A rover's shock absorber stands between two suspension links, and something must fill the space between its lower eye and one of them. Measured from the shock's middle plane, the link's inner face lies at 27 mm. The eye is 14 mm wide, 18 mm outside with a 9 mm bore, and turns on a steel sleeve 14.3 mm long and 8.95 mm in diameter, centred on that plane. One M5 screw passes through link, filler and sleeve and clamps them tight. The shock pushes with up to 240 N, half of it toward this side, and the eye must not wander along the sleeve or be pinched. Four are needed each year, for dry and dusty ground.

Clamped between link and sleeve, the piece is a plain tube, turned from 6061-T6 bar, drilled and parted off.

Its length follows from the neighbours: 27 − 14.3/2 = 19.85 mm. The bore is 5.2 mm, so the M5 screw passes with little play and keeps the tube in line with the sleeve.

The outside diameter is the free choice. At 14 mm it overlaps the 9 mm bore of the eye by over 2 mm all round and so stops the eye from wandering. As the sleeve is 0.3 mm longer than the eye, the eye still turns freely. Half the shock's force, 120 N at 19.85 mm from the link, bends the tube with 2.4 N m. Over a section modulus of 264 mm³ that is 9 MPa, so aluminium is ample. Both outer edges have a 0.3 mm chamfer.

The model, in CadQuery:

```python
"""Eye spacer. Its end at the sleeve is z = 0, 7.15 mm from the shock's middle plane; z runs toward the link."""

import cadquery as cq

LINK_IN = 27
SLEEVE_L = 14.3
SLEEVE_BORE = 5.2
SLEEVE_EDGE = 0.3
SPACER_D = 14
SPACER_L = LINK_IN - SLEEVE_L / 2

result = (
    cq.Workplane("XY")
    .circle(SPACER_D / 2)
    .extrude(SPACER_L)
    .faces("<Z or >Z")
    .edges()
    .chamfer(SLEEVE_EDGE)
    .faces(">Z")
    .workplane()
    .hole(SLEEVE_BORE)
)
```
